- Raises a robot's neck drive above the deck that closes the top of its chest.
- Datum: neck axis, z = 0 on the deck's top. x forward, y left.
- Below: a flat deck with four M4 clearance holes on a 26 mm circle, at 45° to x. It ends at x = 41. From there to x = 46 stands the chest's front plate, its top edge flush with the deck.
- Above: the foot of the drive's cage, 44 mm across, at z = 16. It has four M4 threads on the same circle. The cage widens to 57 mm higher up.
- Beside it: cable mounts begin at y = ±32. In front there is room up to x = 55.
- Load: a head and neck of 1.8 kg, and 10 N·m of turning torque at peak.
- It is seen from outside.
- Quantity: 10 a year.

The height is given, so this is a block with two parallel faces. Milling from 6061-T6 makes both faces flat, and the alloy anodises well; as the part is in view, it gets a gold tone.

The block is 16 mm high, 74 long and 56 wide, with 5 mm corners. At y = ±28 it stays 4 mm clear of the cable mounts. Four 4.5 mm holes go straight through, so long screws from below clamp deck, block and cage in one stack, and the block needs no threads.

The underside is cut back by 0.5 mm from x = 40 to the front, so that the block bears on the deck alone. A flat underside would also lie on the front plate's edge, with no gap, and an edge that stands even 0.1 mm proud would hold the block off the deck.

Four M4 screws at about 6 kN, with friction of 0.15, hold 4 × 6 × 0.15 × 13 = 47 N·m against the 10 asked. A round post, 16 mm across and 16 high, stands at the front right corner, 5.5 mm clear of the cage. The block is solid and weighs about 0.18 kg.

The model, in FreeCAD:

```python
"""Neck base."""

import math
import FreeCAD as App
import Part
from FreeCAD import Vector

NECK_BASE_T = 16
CLEAR = {2: 2.4, 2.5: 2.9, 3: 3.4, 4: 4.5, 5: 5.5, 6: 6.6, 8: 9}
CAGE_CIRCLE = 26


def polar(radius, angle):
    return radius * math.cos(math.radians(angle)), radius * math.sin(math.radians(angle))


def ring_of(circle, count, start=None):
    """Spots on a bolt circle; without a start angle they straddle the x axis."""
    first = 180 / count if start is None else start
    return [polar(circle / 2, first + k * 360 / count) for k in range(count)]


part = Part.makeBox(74, 56, NECK_BASE_T, Vector(-26, -28, 0))
part = part.makeFillet(5, [e for e in part.Edges if e.BoundBox.ZLength > NECK_BASE_T / 2])
part = part.cut(Part.makeBox(10, 60, 0.5, Vector(40, -30, 0)))  # clear of the front plate's edge
part = part.fuse(Part.makeCylinder(16 / 2, 16, Vector(38, -18, NECK_BASE_T)))
part = part.cut([Part.makeCylinder(CLEAR[4] / 2, NECK_BASE_T, Vector(x, y, 0)) for x, y in ring_of(CAGE_CIRCLE, 4)])

result = part.removeSplitter()
Part.show(result)
```
